Close the rear of a servo motor over its encoder, and carry both cable sockets, to IP65 at about 100 °C. The datum is the rear bracket's end face, 60 mm square, seen from behind. Its four corners are cut back to 19.7 mm from both centre lines, with a 5 mm inside radius, to clear the motor's mounting bolts on a 70 mm circle; the cover must clear them too. Four M2.5 threads lie at radius 31.5 mm, at 59° and every 90° on, each with a counterbore of 4.3 x 1 mm; the gasket closes to 0.8 mm. The power socket faces up, 30 mm above the axis, 8.4 mm left of it and 8 mm behind the face: foot 20.6 x 13.6 mm, opening 9 x 8.8 mm, screws 14.8 mm apart. The encoder socket faces rearward, 4 mm above the axis: foot 26 x 12 mm, 4.2 mm high, opening 13.4 x 6.8 mm, screws 20 mm apart. Both seal on 0.8 mm gaskets and take 2.2 mm tapping screws. Inside, a 44 mm board with its connector reaches 7.9 mm back, leads round it. The cover may reach 20 mm back; 20,000 a year.

Two socket seats, bosses and a thin shell in one piece point to injection moulding. PBT-GF30 V0 stands the heat and is flame-retardant.

- The shell is 59.7 mm square and 14.7 mm long, with 2 mm walls, 1.8 mm at the cut-back corners, and 1° of draft.
- Four rings, 4.2 mm across, stand out of the rim by 1.8 mm. The first 0.8 mm carries the screw load past the gasket; the last 1 mm enters the bracket's counterbores and locates the cover.
- The screw heads sit in recesses 9.2 mm above the rim.
- The encoder socket is sunk in a pocket 5 mm deep. Gasket and socket together are 5 mm high, so it ends flush.
- The power socket needs a level seat, so its pad has no draft. A slide forms it, with the window and screw holes.
- Smaller stop rings, 0.8 mm high, do the same job under both sockets. Bosses and ribs inside give their screws depth.

CAD program (FreeCAD, mm):

```python
"""Encoder cover.

Seen from behind, x points right and y up from the motor's axis; z points to the rear. The rim is z = 0, 0.8 mm behind the bracket's end face.
Names that end in _Z are stations behind the motor's front mounting face, with the bracket's end face at 155; angles run from x toward y.
"""

import FreeCAD as App
import Part
from FreeCAD import Vector
from math import asin, cos, degrees, radians, sin, sqrt, tan

SIDE = 60
MOUNT_R = 35
RELIEF_R, ARM_R = 5, 1  # corner reliefs, concentric with the mounting holes; edges of the four faces
REAR_END_Z = 155
COVER_SEAT_Z, END_Z = 165, 170.5
TIE_R = 31.5
TIE_ANGLE = 31
COVER_ANGLES = [90 - TIE_ANGLE + 90 * k for k in range(4)]
DRAFT = 1
LEAD_IN = 0.3
CLEAR = {2.5: 2.9, 3: 3.4, 4: 4.5}
ROOT_R = 0.5
PILOT_HOLE = 1.8
GASKET_T = 0.8
COVER_STOP_D = 4.2
SOCKET_STOP_D = 3.8
COVER_PILOT_L = 1
COVER_Z = REAR_END_Z + GASKET_T
COVER_L, COVER_SIDE, COVER_NOTCH = END_Z - COVER_Z, 59.7, (22.5, 11.3)
COVER_WALL, COVER_BOSS_R, COVER_SCREW = 2, 3.2, 2.5
COVER_ROOT_R, COVER_CORNER_R = COVER_WALL / 2, 1.5  # inside corners: where walls meet a roof or floor, and where they meet each other
POWER_X = -8.4
POWER_Z = 163
POWER_LAND = (20, 13)
POWER_SCREW = 7.4
POWER_WINDOW = (9, 8.8)
SIGNAL_Y = 4
SIGNAL_Z = 165.5
SIGNAL_FLANGE = (26, 12, 1.6)
SIGNAL_SCREW = 10
SIGNAL_WINDOW = (13.4, 6.8)
SOCKET_BOSS_D = 4.4
SOCKET_BOSS_L = 5.6
SOCKET_RIB_W = (7, 4.1)


def polar(r, angle):
    return r * cos(radians(angle)), r * sin(radians(angle))


def circle_of(r, angles, z=0):
    return [Vector(*polar(r, a), z) for a in angles]


def outline_wire(corners, z, inset=0):
    """A closed wire through corner arcs (x, y, radius, start, end), anticlockwise; inside corners have end < start."""
    arcs = []
    for x, y, r, start, end in corners:
        r += -inset if end > start else inset
        arcs.append([Vector(x, y, z) + Vector(*polar(r, a), 0) for a in (start, (start + end) / 2, end)])
    edges = []
    for arc, following in zip(arcs, arcs[1:] + arcs[:1]):
        edges.append(Part.Arc(*arc).toShape())
        if (following[0] - arc[2]).Length > 1e-6:
            edges.append(Part.LineSegment(arc[2], following[0]).toShape())
    return Part.Wire(edges)


def drafted(corners, z, height, draft):
    """A prism on the outline that narrows by the draft angle away from z."""
    inset = abs(height) * tan(radians(draft))
    return Part.makeLoft([outline_wire(corners, z), outline_wire(corners, z + height, inset)], True, True)


def drafted_hole(point, direction, length):
    """A pilot hole that narrows with depth."""
    r = PILOT_HOLE / 2
    return Part.makeCone(r, r - length * tan(radians(DRAFT / 2)), length, point, direction)


def rounded_rectangle(width, height, r, x=0, y=0):
    dx, dy = width / 2 - r, height / 2 - r
    return [
        (x + dx, y + dy, r, 0, 90),
        (x - dx, y + dy, r, 90, 180),
        (x - dx, y - dy, r, 180, 270),
        (x + dx, y - dy, r, 270, 360),
    ]


def four_times(corners):
    """The corners of one quadrant, repeated round the axis."""
    turns = ((1, 0), (0, 1), (-1, 0), (0, -1))
    return [
        (x * c - y * s, x * s + y * c, r, start + 90 * k, end + 90 * k)
        for k, (c, s) in enumerate(turns)
        for x, y, r, start, end in corners
    ]


def body_outline(side=SIDE, relief=RELIEF_R, edge=ARM_R):
    """The square with its four corners cut back for the mounting bolts."""
    mount = MOUNT_R / sqrt(2)
    arm = mount - relief
    return four_times([
        (side / 2 - edge, arm - edge, edge, 0, 90),
        (mount, mount, relief, 270, 180),
        (arm - edge, side / 2 - edge, edge, 0, 90),
    ])


def cover_room_outline(deep=False):
    """The inside of the cover, with all corners rounded: near the rim it passes the screw bosses, further in the screw recesses."""
    corner, radius = ([v - COVER_WALL for v in COVER_NOTCH], COVER_BOSS_R + COVER_WALL) if deep else ([v - COVER_BOSS_R for v in polar(TIE_R, TIE_ANGLE)], COVER_BOSS_R)
    half, relief, r = COVER_SIDE / 2 - COVER_WALL, RELIEF_R + COVER_WALL, COVER_CORNER_R
    mount = MOUNT_R / sqrt(2)
    x, y = corner[1] + radius, corner[0] + radius
    # directions in which the rounded corners touch the relief and the notch
    a = degrees(asin((mount - corner[0] + r) / (relief + r)))
    b = degrees(asin(max(0, y - half + r) / (radius + r)))
    return four_times([
        (half - r, mount - relief - r, r, 0, 90),
        (mount, mount, relief, 270, 180 + a),
        (mount - polar(relief + r, a)[0], corner[0] - r, r, a, 90),
        (x, y, radius, 270, 180 + b),
        (x - polar(radius + r, b)[0], half - r, r, b, 90),
    ])


def meeting_edges(shape, before, tool):
    """The edges of shape where the surfaces of before and tool meet."""
    skins = [Part.makeCompound(s.Faces) for s in (before, tool)]
    edges = []
    for e in shape.Edges:
        middle = Part.Vertex(e.valueAt((e.FirstParameter + e.LastParameter) / 2))
        if all(skin.distToShape(middle)[0] < 0.001 for skin in skins):
            edges.append(e)
    return edges


def cover_room():
    roof, pad, step = COVER_L - COVER_WALL, SIGNAL_Z - COVER_Z, COVER_SEAT_Z - COVER_Z - COVER_WALL
    parts = []
    for deep, height in ((False, step), (True, roof)):
        part = drafted(cover_room_outline(deep), 0, height, DRAFT)
        top = max(part.Faces, key=lambda f: f.CenterOfMass.z)
        parts.append(part.makeFillet(COVER_ROOT_R, top.Edges))
    room = parts[0].fuse(parts[1]).removeSplitter()

    # wall round the sunk encoder socket, and its two bosses
    wall = drafted(
        rounded_rectangle(SIGNAL_FLANGE[0] + 1.4 + 2 * COVER_WALL, SIGNAL_FLANGE[1] + 1.4 + 2 * COVER_WALL, 1 + COVER_WALL, 0, SIGNAL_Y),
        pad - COVER_WALL, COVER_L, -DRAFT)
    before, room = room, room.cut(wall).removeSplitter()
    room = room.makeFillet(COVER_ROOT_R, meeting_edges(room, before, wall))
    bosses = Part.makeCompound([
        Part.makeCone(SOCKET_BOSS_D / 2 - 0.1, SOCKET_BOSS_D / 2, SOCKET_BOSS_L, Vector(x, SIGNAL_Y, pad - SOCKET_BOSS_L))
        for x in (-SIGNAL_SCREW, SIGNAL_SCREW)
    ])
    before, room = room, room.cut(bosses).removeSplitter()
    room = room.makeFillet(ROOT_R, meeting_edges(room, before, bosses))

    # ribs for the screws of the power socket
    rib_end = POWER_Z - COVER_Z - SOCKET_BOSS_D / 2
    ribs = []
    for side, width in zip((-1, 1), SOCKET_RIB_W):
        x = POWER_X + side * (POWER_SCREW + (width - min(SOCKET_RIB_W)) / 2)
        ribs.append(drafted(rounded_rectangle(width, 2 * SOCKET_BOSS_L, 1, x, SIDE / 2), rib_end, COVER_L, -DRAFT / 2))
    ribs = Part.makeCompound(ribs)
    before, room = room, room.cut(ribs).removeSplitter()
    edges = [e for e in meeting_edges(room, before, ribs) if e.CenterOfMass.z > rib_end + ROOT_R]
    return room.makeFillet(ROOT_R, edges)


def cover_top_openings():
    """Window and screw holes of the power socket."""
    z = POWER_Z - COVER_Z
    window = drafted(rounded_rectangle(*POWER_WINDOW, 1), 0, COVER_WALL + 1, DRAFT)
    window.Placement = App.Placement(Vector(POWER_X, SIDE / 2, z), App.Rotation(Vector(1, 0, 0), 90))
    holes = [
        drafted_hole(Vector(POWER_X + x, SIDE / 2 + GASKET_T, z), Vector(0, -1, 0), GASKET_T + SOCKET_BOSS_L - 1)
        for x in (-POWER_SCREW, POWER_SCREW)
    ]
    return [window] + holes


def cover_pilot():
    r, bore, length = COVER_STOP_D / 2, CLEAR[COVER_SCREW] / 2 - 0.1, GASKET_T + COVER_PILOT_L
    tip = Part.makeCone(r - 0.2, r, 2 * LEAD_IN)
    pilot = tip.fuse(Part.makeCylinder(r, length - 2 * LEAD_IN, Vector(0, 0, 2 * LEAD_IN)))
    return pilot.cut(Part.makeCylinder(bore, length))


def cover_recess(outline, z, root):
    """A pocket in the cover's rear face, with draft and a rounded root."""
    recess = drafted(outline, z, COVER_L, -DRAFT)
    floor = min(recess.Faces, key=lambda f: f.CenterOfMass.z)
    return recess.makeFillet(root, floor.Edges)


def make_encoder_cover():
    seat, pad = COVER_SEAT_Z - COVER_Z, SIGNAL_Z - COVER_Z
    cover = drafted(body_outline(COVER_SIDE, RELIEF_R + 0.2), 0, COVER_L, DRAFT)
    # level pad under the power socket
    land = Part.makeBox(POWER_LAND[0], 1, POWER_Z - COVER_Z + POWER_LAND[1] / 2, Vector(POWER_X - POWER_LAND[0] / 2, SIDE / 2 - 1, 0))
    cover = cover.fuse(land).removeSplitter()
    for x in (-POWER_SCREW, POWER_SCREW):
        cover = cover.fuse(Part.makeCylinder(SOCKET_STOP_D / 2, GASKET_T, Vector(POWER_X + x, SIDE / 2, POWER_Z - COVER_Z), Vector(0, 1, 0)))
    pilot = cover_pilot()
    for p in circle_of(TIE_R, COVER_ANGLES, -GASKET_T - COVER_PILOT_L):
        cover = cover.fuse(pilot.translated(p))

    # four recesses, one in an edge of each face
    notch = cover_recess(
        rounded_rectangle(SIDE / 3, SIDE / 3, COVER_BOSS_R, COVER_NOTCH[1] + SIDE / 6, COVER_NOTCH[0] + SIDE / 6),
        seat, COVER_ROOT_R)
    for k in range(4):
        cover = cover.cut(notch.rotated(Vector(0, 0, 0), Vector(0, 0, 1), 90 * k))
    cover = cover.cut(cover_room())
    for opening in cover_top_openings():
        cover = cover.cut(opening)
    for p in circle_of(TIE_R, COVER_ANGLES):
        cover = cover.cut(Part.makeCone(CLEAR[COVER_SCREW] / 2 - 0.1, CLEAR[COVER_SCREW] / 2, seat, p))

    # pocket, window and screw holes of the encoder socket
    pocket = rounded_rectangle(SIGNAL_FLANGE[0] + 1.4, SIGNAL_FLANGE[1] + 1.4, 1, 0, SIGNAL_Y)
    cover = cover.cut(cover_recess(pocket, pad, ROOT_R))
    cover = cover.cut(drafted(rounded_rectangle(*SIGNAL_WINDOW, 1, 0, SIGNAL_Y), pad, -COVER_WALL, DRAFT))
    for x in (-SIGNAL_SCREW, SIGNAL_SCREW):
        cover = cover.fuse(Part.makeCylinder(SOCKET_STOP_D / 2, GASKET_T, Vector(x, SIGNAL_Y, pad)))
        cover = cover.cut(drafted_hole(Vector(x, SIGNAL_Y, pad + GASKET_T), Vector(0, 0, -1), GASKET_T + SOCKET_BOSS_L - 1))
    return cover.removeSplitter()


result = make_encoder_cover()
Part.show(result)
```
